- Closes the underside of a servo that gets hosed down (IP66). Yearly need: 50,000.
- Datum: Z up from the servo's underside, X from mid-length, Y from the centreline; mm.
- Housing above: flat rim at Z 2.8, outline 40 × 20, corners R1.5. Its bay is an elongated octagon, 37.6 × 17.6.
- Seal between them: O-ring of 0.6 cord.
- Four M2 screws from below on 35.6 × 15, heads 3.5 × 1.4; nothing may stand below Z 0.
- Motor at X 10.2: back face Z 2.3, tail 4.5 across down to Z 1.7, tabs at Y ±5.3 down to Z 1.4. It is glued, but must not drop if the glue fails.
- Circuit board: underside at Z 5.3, pressed down by foam; bare edges near X −10, Y ±7.65.
- Lead grommet of soft TPE at X −20: its neck fills a notch 5.6 wide in the housing's rim, flush at Z 2.8, and the O-ring seals on it. Its flange, 7.6 wide, reaches down to Z 1.8 from X −17.9 to −17.1.

This is a shallow tray, so a mould without slides makes it in PA6-GF30. The floor is 1.2 mm thick.

A 1.2 mm high lip locates it in the housing's bay, with a gap for the grommet's flange. Below the rim the flange's two corners would run about 0.3 mm into the tray's slanting inner walls, so the tray has a pocket there, 7.8 mm wide, from X −17.95 to −17 and from the lip's top down to Z 1.7; it leaves 0.37 mm of wall beside the seal groove. Round the lip runs a groove 0.75 mm wide and 0.45 mm deep. The rims meet face to face, so the 0.6 mm ring is always squeezed by about 0.15 mm. Across the notch the grommet's neck takes the rim's place.

The screw heads sit in recesses 1.5 mm deep, 0.1 mm inside the underside, with 1.3 mm of plastic under each head, or 0.85 mm where the seal groove passes over the head's edge. The recesses are open to the corners.

A ring round the motor's tail ends 0.2 mm below the can and catches it if the glue lets go. Two 1.6 mm posts carry the board against the foam.

The gate sits in a 0.4 mm dimple, so its stub stays clear of the surface that the servo stands on. A bump inside keeps the wall even there.

The part in build123d (millimetres):

```python
"""Bottom cover."""

import math
from collections import namedtuple
from build123d import *

LENGTH = 40
WIDTH = 20
CORNER_R = 1.5
DRAFT = 0.5
WALL = 1.2
BASE_Z = 2.8  # seam of bottom cover and middle case
SEAM_Z = 16.3  # seam of middle case and gear cover, and top of the gear deck
SEAM_BREAK = 0.12
LEAD_IN = 0.3
OUTPUT_X = -10
BASE_CHAMFER = 1.3
RECESS_Z = 1.5
RECESS_R = 2.25
DIMPLE_X = -1.5
DIMPLE_D = 2.6
DIMPLE_DEPTH = 0.4
GATE_D = 1
SCREW_X, SCREW_Y = 35.6, 15
SCREW_HOLE = 2.1
ROOM = WIDTH / 2 - WALL
ROOM_R, INSIDE_R = 1.5, 0.4
LIP_PLAY = 0.05
LIP_T = 0.8
LIP_OUT = ROOM - LIP_PLAY
LIP_IN = LIP_OUT - LIP_T
LIP_H = 1.2
GROOVE_W, GROOVE_DEPTH = 0.75, 0.45
MOTOR_CENTRES = 9.4
OUTPUT_CENTRES = 10.8
CENTRE_X = OUTPUT_X + OUTPUT_CENTRES
MOTOR_X = CENTRE_X + MOTOR_CENTRES
END_PLAY = 0.2
Bearing = namedtuple("Bearing", "bore d width inner_d outer_bore")
LOWER_BEARING = Bearing(4, 10, 3, 5.8, 8.2)  # MR104
LOWER_BEARING_Z = SEAM_Z - LOWER_BEARING.width
MOTOR_L = 13
TAIL_D = 4.5
DECK_T = 1
MOTOR_Z = SEAM_Z - DECK_T
RIB_T = 0.9
POT_H = 4
POT_Z = LOWER_BEARING_Z - DECK_T
POT_BACK_Z = POT_Z - POT_H
FOAM_GAP = 2
BOARD_T = 1
POST_D = 1.6
BOARD_TOP_Z = POT_BACK_Z - FOAM_GAP
BOARD_Z = BOARD_TOP_Z - BOARD_T
NOTCH_W = 5.6
FLANGE_LAP = 1
FLANGE_W = NOTCH_W + 2 * FLANGE_LAP
POCKET_L, POCKET_W, POCKET_Z = 0.95, FLANGE_W + 0.2, 1.7  # the flange reaches down to Z 1.8


def level(z):
    return Plane.XY.offset(z)


def footprint(z, inset=0):
    with BuildSketch(level(z)) as sketch:
        RectangleRounded(LENGTH - 2 * inset, WIDTH - 2 * inset, CORNER_R - inset)
    return sketch.sketch


def octagon(z, half, inner=None):
    """The inside outline, which passes within the corner screws; with inner, the band between two of them."""
    with BuildSketch(level(z)) as sketch:
        for size, mode in ((half, Mode.ADD), (inner, Mode.SUBTRACT)):
            if size:
                with BuildSketch(mode=Mode.PRIVATE) as outline:
                    Rectangle(LENGTH - WIDTH + 2 * size, 2 * size)
                    chamfer(outline.vertices(), size * (2 - math.sqrt(2)))
                    fillet(outline.vertices(), ROOM_R + size - ROOM)
                add(outline.sketch, mode=mode)
    return sketch.sketch


def discs(z, d, *centres):
    with BuildSketch(level(z)) as sketch:
        with Locations(*centres):
            Circle(d / 2)
    return sketch.sketch


SCREWS = [(i * SCREW_X / 2, j * SCREW_Y / 2) for i in (-1, 1) for j in (-1, 1)]
STANDING = (Align.CENTER, Align.CENTER, Align.MIN)

with BuildPart() as cover:
    extrude(footprint(BASE_Z), amount=-BASE_Z, taper=DRAFT)
    chamfer(cover.faces().sort_by(Axis.Z)[0].edges(), BASE_CHAMFER)
    chamfer(cover.faces().sort_by(Axis.Z)[-1].edges(), SEAM_BREAK)
    with BuildSketch():  # recesses for the screw heads, open to the corners
        with GridLocations(SCREW_X + 2 * RECESS_R, SCREW_Y + 2 * RECESS_R, 2, 2):
            RectangleRounded(4 * RECESS_R, 4 * RECESS_R, RECESS_R)
    extrude(amount=RECESS_Z, mode=Mode.SUBTRACT)
    extrude(octagon(BASE_Z, LIP_OUT), amount=LIP_H, taper=DRAFT)  # locating lip
    chamfer(cover.faces().sort_by(Axis.Z)[-1].edges(), LEAD_IN)
    extrude(octagon(BASE_Z + LIP_H, LIP_IN), amount=WALL - BASE_Z - LIP_H, taper=DRAFT, mode=Mode.SUBTRACT)
    fillet(cover.faces().filter_by(Plane.XY).sort_by_distance((0, 0, WALL))[0].edges(), INSIDE_R)
    with Locations((-LENGTH / 2, 0, BASE_Z)):  # gap for the strain relief
        Box(4 * WALL, FLANGE_W + 2 * LEAD_IN, LIP_H, align=STANDING, mode=Mode.SUBTRACT)
    with Locations((WIDTH / 2 - LIP_IN - LENGTH / 2, 0, POCKET_Z)):  # pocket for the corners of its flange
        Box(POCKET_L, POCKET_W, BASE_Z + LIP_H - POCKET_Z, align=(Align.MIN, Align.CENTER, Align.MIN), mode=Mode.SUBTRACT)
    extrude(octagon(BASE_Z, LIP_OUT + GROOVE_W, LIP_OUT), amount=-GROOVE_DEPTH, mode=Mode.SUBTRACT)  # seal groove
    with BuildSketch(level(WALL)):  # ring that would catch the motor
        with Locations((MOTOR_X, 0)):
            Circle(TAIL_D / 2 + LEAD_IN + RIB_T)
            Circle(TAIL_D / 2 + LEAD_IN, mode=Mode.SUBTRACT)
    extrude(amount=MOTOR_Z - MOTOR_L - END_PLAY - WALL)
    posts = [(OUTPUT_X, side * (LIP_IN - LEAD_IN)) for side in (-1, 1)]
    extrude(discs(WALL, POST_D, *posts), amount=BOARD_Z - WALL, taper=DRAFT)  # posts under the board
    extrude(discs(0, SCREW_HOLE, *SCREWS), amount=BASE_Z, mode=Mode.SUBTRACT)
    with Locations((DIMPLE_X, 0, WALL)):  # keeps the wall even behind the dimple
        Cone(DIMPLE_D, DIMPLE_D / 2, DIMPLE_DEPTH, align=STANDING)
    with Locations((DIMPLE_X, 0, 0)):
        Cone(DIMPLE_D / 2, DIMPLE_D / 3, DIMPLE_DEPTH, align=STANDING, mode=Mode.SUBTRACT)
    extrude(discs(DIMPLE_DEPTH, GATE_D, (DIMPLE_X, 0)), amount=-DIMPLE_DEPTH / 2)  # the gate's stub

result = cover.part
```
